A pool cleaning robot needs a nose cover that closes the front above the brush, carries a forward-looking infrared sensor and gives fingers a hold for steadying the robot; it takes no lifting load. Measured from the robot's centre (y aft) and its tread (z up), it screws to a chassis wall at y = -167.4, raked by 1°, at x = ±52 and ±125, z = 118, from behind. The lid's front edge lies at y = -199.5 in the middle and -195 at x = ±98, with its top near z = 209, and the side skirts begin at x = ±149, y = -180. Below, the brush reaches z = 90, and outside x = ±160 a side plate of 65 mm radius is centred at y = -156, z = 73.5. The sensor, 44 x 26 mm, sits at x = 0, z = 172 on two ears with holes 58 mm apart, 6 mm behind its front, and looks through a 38 x 21 mm window. It lives in pool water and sun; 20,000 a year.

Sun and chlorine point to ASA, and the double-curved shape to injection moulding. The tool opens toward the nose, so brow, wall, window opening and bosses all draw one way and need no slides.

The main wall is 3 mm thick with its face at y = -198. Four 9 mm bosses bridge the 23 to 28 mm from its back to the chassis. Their ends are flat and touch the raked chassis wall at their upper edge, which leaves a gap of 0.16 mm at the lower one. Two 6.5 mm bosses carry the sensor's ears. The window opening is 38.4 x 21.4 mm and tapers with the pull.

For the fingers, an arched band stands about 11 mm out from the wall at the top and 7 mm at its lower ends, with four tapering gussets of 2.4 mm under it. The lower edge ends at z = 100, which leaves 10 mm over the brush. The ends are cut round the side plates with a 0.5 mm gap. The brow leans forward over the recess and meets the lid along the curved seam.

The part in FreeCAD (millimetres):

```python
"""Fascia."""

import math

import FreeCAD as App
import Part
from FreeCAD import Vector

WALL = 3
DRAFT = 0.6
SEAM = 0.5  # gap between two covers
FAR = 300  # reach of a cutting body
BOSS = 9
PILOT = 3.3
SMALL_BOSS = 6.5
SMALL_PILOT = 2.3
AXLE_Y, AXLE_Z = 156, 73.5
PLATE_X = 160
PLATE_R = 65
SHELF_Z = 97
RIM_Z = AXLE_Z + PLATE_R
TUB_FRONT = -167
TUB_DRAFT = 1
FASCIA_SCREWS = [(x, 118) for x in (-125, -52, 52, 125)]
HULL_X = 169.5
HULL = [(-225, 143, 153, 112), (-197, 147, 163, 124), (-180, 150, 167, 133), (-153, 155, 169.5, 139), (-118, 161, 171, 140), (-80, 164.5, 171.5, 140), (-35, 166, 171, 140),
        (15, 166, 169, 140), (80, 164.5, 166.5, 140), (115, 159, 163.5, 141), (145, 151, 158.5, 141), (172, 147, 151, 140), (196, 147, 137, 129), (212, 146, 122, 115), (226, 146, 101, 94)]
CANOPY = [(-225, 200, 96, 188, 133, 158, -0.5), (-200, 209, 98, 199, 136, 164, -0.5), (-175, 216, 101, 206, 140, 168, 0), (-145, 222.5, 105, 212, 146, 170, 1), (-114, 227.5, 108, 217.5, 149, 171, 2.5),
          (-79, 232, 110, 222.5, 151, 171.5, 3.5), (-40, 235.5, 111, 226, 153, 171, 4.5), (2, 237.5, 112, 228.5, 154, 169.5, 5), (46, 238.5, 112, 229.5, 155, 168, 5.5), (90, 239, 111, 230, 155, 166.5, 5.5)]
NOSE_SEAM = [(98, -195.5), (138, -181.5), (149, -180), (175, -169)]  # in plan, from the crease outward
NOSE_Y = -200
BROW_Y, BROW_Z, BROW_LEAN = -197.5, 164, 0.42
FASCIA_Y, FASCIA_FOOT = -198, 100
GUSSETS, LEDGE_Z = (-79, -26, 26, 79), 152
WINDOW_Z, WINDOW_L, WINDOW_H, SENSOR_SCREWS = 172, 38, 21, (-29, 29)
SIDES = (1, -1)  # left, right


def lean(length, degrees=DRAFT):
    return length * math.tan(math.radians(degrees))


def polar(r, degrees, at=(0, 0)):
    return at[0] + r * math.cos(math.radians(degrees)), at[1] + r * math.sin(math.radians(degrees))


def block(x0, x1, y0, y1, z0, z1):
    return Part.makeBox(x1 - x0, y1 - y0, z1 - z0, Vector(x0, y0, z0))


def post(d, z0, z1, at=(0, 0), draft=DRAFT):
    """A round body, d across at z0, that narrows toward z1 (a negative draft widens it)."""
    h = z1 - z0
    return Part.makeCone(d / 2, d / 2 - lean(h, draft), h, Vector(at[0], at[1], z0))


def pilot(d, mouth, floor, at=(0, 0)):
    """A cored hole that a tapping screw or a peg grips in."""
    return post(d + 0.1, mouth, floor, at)


def outline(points, radius=0):
    """A polygon face, its corners rounded where a radius is given."""
    points = [Vector(*p) for p in points]
    if not radius:
        return Part.Face(Part.makePolygon(points + points[:1]))
    spans = []
    for before, p, after in zip(points[-1:] + points[:-1], points, points[1:] + points[:1]):
        u, v = (before - p).normalize(), (after - p).normalize()
        half = u.getAngle(v) / 2
        reach = radius / math.tan(half)
        middle = p + (u + v).normalize() * (radius / math.sin(half) - radius)
        spans += [tuple(p + u * reach), (tuple(middle), tuple(p + v * reach))]
    return path(*spans)


def oblong(length, width, radius, at=(0, 0)):
    return outline([(at[0] + s * length / 2, at[1] + t * width / 2) for s, t in ((1, 1), (-1, 1), (-1, -1), (1, -1))], radius)


def prism(face, z0, z1):
    return face.translated(Vector(0, 0, z0)).extrude(Vector(0, 0, z1 - z0))


def between(low, z0, high, z1):
    """A ruled body from one outline to another."""
    return Part.makeLoft([low.OuterWire.translated(Vector(0, 0, z0)), high.OuterWire.translated(Vector(0, 0, z1))], True, True)


def pad(length, width, radius, z0, z1, at=(0, 0), draft=DRAFT):
    """A rounded block, length x width at z0, that narrows toward z1 (a negative draft widens it)."""
    less = lean(abs(z1 - z0), draft)
    return between(oblong(length, width, radius, at), z0, oblong(length - 2 * less, width - 2 * less, radius and max(radius - less, 0.3), at), z1)


def along_x(shape):
    """Lays a body drawn with (x, y, z) = (y, z, x) of the robot."""
    return shape.transformed(App.Placement(Vector(), App.Rotation(Vector(1, 1, 1), 120)).toMatrix())


def along_y(shape):
    """Lays a body drawn with (x, y, z) = (x, z, -y) of the robot."""
    return shape.transformed(App.Placement(Vector(), App.Rotation(Vector(1, 0, 0), 90)).toMatrix())


def path(*spans):
    """A face from a start point and spans: a point ends a line, a pair of points an arc through the first."""
    edges, here = [], spans[0]
    for span in (*spans[1:], spans[0]):
        curved = isinstance(span[0], tuple)
        end = span[1] if curved else span
        if math.dist(here, end) > 1e-6:
            if curved:
                edges.append(Part.Arc(Vector(*here), Vector(*span[0]), Vector(*end)).toShape())
            else:
                edges.append(Part.LineSegment(Vector(*here), Vector(*end)).toShape())
        here = end
    return Part.Face(Part.Wire(edges))


def moved_in(points, depths):
    """A clockwise chain of corners, moved inward."""
    points, out = [Vector(*p) for p in points], []
    for k, p in enumerate(points):
        ways = [(b - a).normalize() for a, b in zip(points[max(k - 1, 0):k + 1], points[max(k, 1):k + 2])]
        first, last = (Vector(w.y, -w.x, 0) for w in (ways[0], ways[-1]))
        moved = p + (first + last) * ((depths[k] if isinstance(depths, list) else depths) / (1 + first.dot(last)))
        out.append((moved.x, moved.y))
    return out


def arch(half, inset=0):
    """The corners of a symmetric outline, given from its top outward and down, moved in by inset."""
    return moved_in([(-x, y) for x, y in reversed(half) if x] + list(half), inset)


def eased(rows, count):
    """Rows at even steps, on curves that pass through the given ones without overshoot."""
    rates = [[(v - u) / (b[0] - a[0]) for u, v in zip(a, b)] for a, b in zip(rows, rows[1:])]
    slopes = [rates[0], *([2 * p * q / (p + q) if p * q > 0 else 0 for p, q in zip(a, b)] for a, b in zip(rates, rates[1:])), rates[-1]]
    out = []
    for i in range(count):
        s = rows[0][0] + (rows[-1][0] - rows[0][0]) * i / (count - 1)
        k = max(j for j in range(len(rates)) if rows[j][0] <= s)
        h = rows[k + 1][0] - rows[k][0]
        t = (s - rows[k][0]) / h
        out.append([(1 + 2 * t) * (1 - t) ** 2 * a + t * (1 - t) ** 2 * h * p + t * t * (3 - 2 * t) * b + t * t * (t - 1) * h * q for a, b, p, q in zip(rows[k], rows[k + 1], slopes[k], slopes[k + 1])])
    return out


def bulged(a, b, bulge=0):
    """The middle of a span that stands out from its chord."""
    k = bulge / math.dist(a, b)
    return (a[0] + b[0]) / 2 - k * (b[1] - a[1]), (a[1] + b[1]) / 2 + k * (b[0] - a[0])


def bezier(*poles):
    curve = Part.BezierCurve()
    curve.setPoles(list(poles))
    return curve.toShape()


def flowing(rows, count, half_section, inset):
    """A loft along y. A half section runs from the crown outward, corners and span middles in turn."""
    rows = eased(rows, count)
    chains = [arch(half_section(*row[1:])) for row in rows]
    wires = []
    for k, (row, chain) in enumerate(zip(rows, chains)):
        a, b = max(k - 1, 0), min(k + 1, count - 1)
        normals = [(Vector(*q) - Vector(*p)).normalize() for p, q in zip(chain, moved_in(chain, 1))]
        slopes = [n.dot(Vector(*q) - Vector(*p)) / (rows[b][0] - rows[a][0]) for n, p, q in zip(normals, chains[a], chains[b])]
        points = [Vector(u, row[0], v) for u, v in moved_in(chain, [inset * math.hypot(1, s) for s in slopes])]
        for i in (0, -1):
            points[i] = Vector(points[i].x, row[0], chain[i][1])
        spans = [bezier(p, m * 2 - (p + q) * 0.5, q) for p, m, q in zip(points[::2], points[1::2], points[2::2])]
        wires.append(Part.Wire([*spans, Part.LineSegment(points[-1], points[0]).toShape()]))
    return Part.makeLoft(wires, True, False, False, 8)


def hull(inset):
    """Ledges and flanks from nose to tail."""
    def half(x, z, upright_z):
        ledge, flank, foot = (x, z), (HULL_X - max(140 - upright_z, 0) * (x < 150 and z > 152) * 0.06, upright_z), (HULL_X + 1.2, 60)
        return [(0, z), ledge, bulged(ledge, flank, min((HULL_X - x) / 12, (z - upright_z) / 14)), flank, bulged(flank, foot), foot]
    return flowing(HULL, 31, half, inset)


def canopy(inset):
    """Crown, chamfered crease and sides of the lid and the brow."""
    def half(crown, x, z, valley_x, valley_z, bulge):
        top, band, foot = (x - 2, z + 0.3), (x + 5, z - 3.8), (valley_x + 5 - bulge * 0.5, valley_z - 5.5)
        return [(0, crown), top, bulged(top, band, 0.4), band, bulged(band, foot, bulge), foot, (foot[0] + 0.5, foot[1] - 12), (foot[0] + 1, 120)]
    return flowing(CANOPY, 16, half, inset)


def nose(gap):
    """All ahead of the seam behind the brow."""
    right = [(x, y + gap) for x, y in NOSE_SEAM]
    left = [(-x, y) for x, y in reversed(right)]
    return prism(path(*left, ((0, NOSE_Y + gap), right[0]), *right[1:], (right[-1][0], -FAR), (left[0][0], -FAR)), 0, FAR)


def ledge(inset):
    """The arched grip on the fascia: a band 10 wide on a low plinth."""
    def edge(k):
        return outline(arch([(89, LEDGE_Z - 1), (123, FASCIA_FOOT - 10), (123, 40)], k), 20 - k)

    def arched(k, depth, draft=0.6):
        return along_y(between(edge(k - draft), -FASCIA_Y - 10, edge(k), -FASCIA_Y + depth))
    raked = along_x(prism(outline([(FASCIA_Y - 4 + inset, 80), (FASCIA_Y - 12 + inset, LEDGE_Z - 12), (FASCIA_Y - 12 + inset, FAR), (0, FAR), (0, 80)]), -FAR, FAR))
    band = arched(inset, 11 - inset).fuse(arched(inset - 3.5, 3.5 - inset)).removeSplitter()
    return band.cut(arched(10 - inset, 14, -0.6)).common(raked)


def fascia_wall(inset):
    """All ahead of the fascia's wall."""
    y = FASCIA_Y + inset
    bend = lambda s: (s * 135, y + 5.4 + inset * 0.03)
    return prism(path((-175, -FAR), (-175, y + 21 + inset * 0.14), (bend(-1), (-92, y)), (92, y), (bend(1), (175, y + 21 + inset * 0.14)), (175, -FAR)), 0, FAR)


def nose_body(inset):
    """Brow, recess and grip as one body."""
    def mouth(k):
        points = arch([(0, 196), (99, 183.5), (135, 155), (146, 153), (157, 131), (157.5, 70)], k - inset)
        return path(*points[:5], (points[5], points[6]), *points[7:])
    rim = [(BROW_Y + inset * 1.1 - BROW_LEAN * (z - BROW_Z), z) for z in (130, FAR)]
    ahead = along_x(prism(outline([(rim[0][0], 0), *rim, (-FAR, FAR), (-FAR, 0)]), -FAR, FAR))
    recess = along_y(between(mouth(0.8), 160, mouth(-0.6), 230))
    body = hull(inset).fuse(canopy(inset)).removeSplitter()
    body = body.cut([ahead, recess, block(-FAR, FAR, -150, FAR, 0, FAR)])
    back = along_y(between(mouth(-1.2), 150, mouth(-1.2), 230)).cut(fascia_wall(inset))
    body = body.fuse(back.common(block(-FAR, FAR, -FAR, -150, 80, FAR))).removeSplitter()
    return body.fuse(ledge(inset)).removeSplitter()


def under_nose():
    """Where the fascia ends: above the brush, and round the side plates."""
    guard = path((0, 0), (0, RIM_Z + SEAM), (-AXLE_Y, RIM_Z + SEAM), (polar(PLATE_R + SEAM, 135, (-AXLE_Y, AXLE_Z)), (-AXLE_Y - PLATE_R - SEAM, AXLE_Z)), (-AXLE_Y - PLATE_R - SEAM, 0))
    return block(-FAR, FAR, -FAR, FAR, 0, FASCIA_FOOT).fuse([along_x(prism(guard, s * (PLATE_X - SEAM), s * FAR)) for s in SIDES])


def behind_fascia():
    """The brow ends at the seam; the wall below it stands further back."""
    inside = along_y(prism(outline(arch([(0, 203), (100, 190), (137, 160), (148, 158), (162, 133), (162, 70)])), 170, 230))
    return block(-FAR, FAR, -FAR, FAR, 0, FAR).cut(nose(-SEAM)).cut(inside.common(fascia_wall(WALL + 0.5)))


def tub_front(z):
    return TUB_FRONT - lean(z - SHELF_Z, TUB_DRAFT)


wall = -FASCIA_Y
rake = along_x(prism(outline([(FASCIA_Y - 2.5, FASCIA_FOOT), (FASCIA_Y - 10, LEDGE_Z - 9), (-FAR, LEDGE_Z), (-FAR, FASCIA_FOOT - 5)]), -FAR, FAR))
fascia = nose_body(0).cut([nose_body(WALL), behind_fascia()])
fascia = fascia.fuse(
    [along_y(pad(2.4, 42, 0, wall - 1, wall + 10, (x, LEDGE_Z - 29.5))).cut(rake) for x in GUSSETS]
    + [along_y(post(BOSS, -tub_front(z + BOSS / 2), wall, (x, z), -DRAFT)).cut(fascia_wall(1)) for x, z in FASCIA_SCREWS]
    + [along_y(post(SMALL_BOSS, wall - 11, wall - 1, (x, WINDOW_Z), -DRAFT)) for x in SENSOR_SCREWS]).removeSplitter()
fascia = fascia.cut(
    [along_y(pilot(PILOT, -tub_front(z) - 1, wall, (x, z))).cut(fascia_wall(WALL)) for x, z in FASCIA_SCREWS]
    + [along_y(pilot(SMALL_PILOT, wall - 12, wall - 2.3, (x, WINDOW_Z))) for x in SENSOR_SCREWS]
    + [along_y(pad(WINDOW_L + 0.4, WINDOW_H + 0.4, 3.2, wall + 1, wall - 4, (0, WINDOW_Z), -1)), under_nose()])

result = fascia.removeSplitter()
Part.show(result)
```
